A robot's turret turns on its base, and the cable harness rises through the middle of the joint. This part keeps the joint's grease away from the cables. Heights are from a shoulder in the base.

- The base has a 90 mm bore from 0 to 15.6 mm. Below the shoulder the hole is 80 mm.
- The part stands still in the base.
- A 90 × 110 × 12 lip seal in the turret runs on it, from 234 to 246 mm.
- Between them, a reducer input with a 100 mm bore turns round it.
- A harness of 27 mm twists inside by 180° each way and must not chafe.
- The turret turns at up to 140°/s.
- Grease outside, dry inside.
- 500 a year.

The seal needs a hard-wearing round surface of 90 mm, and the cables need a wide, smooth hole. A plain steel pipe gives both. It is turned from S355 tube and ground outside for the lip. At 140°/s the surface passes the seal at only 0.11 m/s, so the steel isn't hardened.

The outside is 89.95 mm from the foot to a taper at the top. That leaves 0.05 mm in the base's bore for retaining compound, and 5 mm all round to the turning reducer input. The bore is 80 mm, flush with the hole below, so the harness meets no step, and the 5 mm wall stands on the shoulder.

The pipe is 254 mm long and ends 8 mm above the seal. Its edges have 1 mm chamfers at 45°, except the upper outer one. The lip must slide over that one when the seal is fitted or changed, and for that a 1 mm chamfer is too small and too steep: it comes down to 87.95 mm, where a 90 mm lip seal needs a lead-in of 15 to 30° down to about 85.5 mm. The lip can catch on such an end and be cut or folded, and then grease reaches the cables. So the pipe has a taper there, 2.25 mm deep and 5 mm long, about 24°, which comes down to 85.45 mm. Its edges are smoothed, and 3 mm of full diameter remain above the seal.

The part in CadQuery (millimetres):

```python
"""Cable pipe. Z counts from the base's underside, so the shoulder on which the pipe stands is at 167."""

import cadquery as cq

SLIP = 0.05
PIPE_D, PIPE_BORE, PIPE_FROM, PIPE_TO = 90, 80, 167, 421
TAPER_DEEP, TAPER_L = 2.25, 5  # leads the seal's lip onto the pipe
CHAMFER = 1

r = (PIPE_D - SLIP) / 2
bore_r = PIPE_BORE / 2

result = (
    cq.Workplane("XZ")
    .polyline([
        (r - CHAMFER, PIPE_FROM),
        (r, PIPE_FROM + CHAMFER),
        (r, PIPE_TO - TAPER_L),
        (r - TAPER_DEEP, PIPE_TO),
        (bore_r + CHAMFER, PIPE_TO),
        (bore_r, PIPE_TO - CHAMFER),
        (bore_r, PIPE_FROM + CHAMFER),
        (bore_r + CHAMFER, PIPE_FROM),
    ])
    .close()
    .revolve(360, (0, 0, 0), (0, 1, 0))
)
```
